A small classroom robot hangs each of its three gearmotors under a flat circuit board, and this part holds one there, its axle 5 mm below the board, with the open gears covered. From the gearbox's front face as datum, the gearbox is 12 mm wide, 10 mm high and 9 mm long; a 4 mm boss stands 0.8 mm out round the shaft, the front plate is 1.5 mm thick, and behind it there is 1.4 mm of free height under the last gear. The motor runs on to the rear at the same width and height, a turning coupling starts 1.8 mm in front, the board has two 2.7 mm holes 8 mm behind the face and 9 mm to each side of the axle, and the holder must take 0.12 N m of stall torque and 120 N mm of bending, indoors, in 1,500 pieces a year.

I am given no fixing points on the gearbox, so the bracket is a trough that squeezes it against the board. The bay is 9.85 mm deep for a 10 mm gearbox. The bracket therefore stands 0.15 mm off the board, and its two screws clamp the motor instead of closing on the board.

Along the axle, the front plate is caught between the front wall and a rib 0.8 mm high, which fits under the last gear with 0.6 mm to spare. The front wall ends 0.3 mm short of the coupling, and its notch is open at the top so that the boss drops in. The plate has 0.2 mm of play between wall and rib, which could leave the coupling only 0.1 mm, so the gearbox must be pushed against the front wall before the screws are tightened.

At 1,500 a year I mould it in glass-filled nylon, which stays stiff under the screws. Walls are about 1.5 mm, but up to 2.85 mm round the screws, where the nylon may sink, and only 0.3 mm, for 0.25 mm of height, where the top of each nut pocket passes the bay. All faces draw along one direction. The M2.5 screws pass through bosses at the sides, with hexagonal pockets underneath that keep the nuts from turning.

CAD program (build123d, mm):

```python
"""Motor bracket. Hangs under the board; the gearbox's front plate is caught between the front wall and the rib.

x = 0 is the gearbox's front face, with x out along the shaft; z = 0 is the bracket's top, 0.15 mm under the board.
MOTOR_FACE and BRACKET_SCREW_OUT are counted from the robot's middle.
"""

from build123d import *

DOWN = (Align.CENTER, Align.CENTER, Align.MAX)
DRAFT = 1
CLEAR = {1.6: 1.8, 2: 2.2, 2.5: 2.7, 3: 3.2}  # clearance hole by thread
MOTOR_FACE, MOTOR_W, MOTOR_H = 46, 12, 10
GEARBOX_PLATE = 1.5
MOTOR_BOSS_D = 4
BRACKET_L, BRACKET_WALL, BRACKET_PLAY, BRACKET_RIB = 15, 1.5, 0.2, (1.2, 5, 0.8)
BRACKET_GAP = 0.15  # it stands off the board, so that its screws squeeze the motor
BRACKET_DEEP = MOTOR_H - BRACKET_GAP
BRACKET_SCREW_OUT, BRACKET_SCREW_SIDE = 38, 9
BRACKET_BOSS_D, BRACKET_BOSS_H, NUT_SEAT, NUT_POCKET_AF = 8.4, 12.4, 9.6, 5.2


def bracket_bay():
    """The room for the gearbox, and the notch for its boss."""
    with BuildPart() as bay:
        with BuildSketch(Plane.XY.offset(-BRACKET_DEEP)):
            Rectangle(2 * BRACKET_L, MOTOR_W + BRACKET_PLAY, align=(Align.MAX, Align.CENTER))
        extrude(amount=BRACKET_DEEP, taper=-DRAFT / 2)
        with BuildSketch(Plane.YZ.offset(-1)):
            half, axle = MOTOR_BOSS_D / 2 + 0.2, MOTOR_H / 2 - BRACKET_DEEP
            with Locations((0, axle)):
                Circle(half)
            Polygon((-half, axle), (half, axle), (half + 0.3, 0), (-half - 0.3, 0), align=None)
        extrude(amount=2 * BRACKET_WALL + 1)
    return bay.part


screws = [(BRACKET_SCREW_OUT - MOTOR_FACE, side * BRACKET_SCREW_SIDE) for side in (-1, 1)]
bay = bracket_bay()
with BuildPart() as bracket:
    with BuildSketch():
        with Locations(((BRACKET_WALL - BRACKET_L) / 2, 0)):
            RectangleRounded(BRACKET_L + BRACKET_WALL, MOTOR_W + 2 * BRACKET_WALL + 0.5, 1)
    extrude(amount=-BRACKET_DEEP - BRACKET_WALL, taper=DRAFT)
    with Locations(*screws):
        Cone(BRACKET_BOSS_D / 2 - 0.25, BRACKET_BOSS_D / 2, BRACKET_BOSS_H, align=DOWN)
    add(bay, mode=Mode.SUBTRACT)
    with Locations((-GEARBOX_PLATE - BRACKET_PLAY, 0, -BRACKET_DEEP)):
        Box(*BRACKET_RIB, align=(Align.MAX, Align.CENTER, Align.MIN))
    with Locations(*screws):
        Cone(CLEAR[2.5] / 2 + 0.12, CLEAR[2.5] / 2, NUT_SEAT, align=DOWN, mode=Mode.SUBTRACT)
    with BuildSketch(Plane.XY.offset(-NUT_SEAT)):
        with Locations(*screws):
            RegularPolygon(NUT_POCKET_AF / 2, 6, major_radius=False)
    extrude(amount=NUT_SEAT - BRACKET_BOSS_H, mode=Mode.SUBTRACT)

result = bracket.part
```
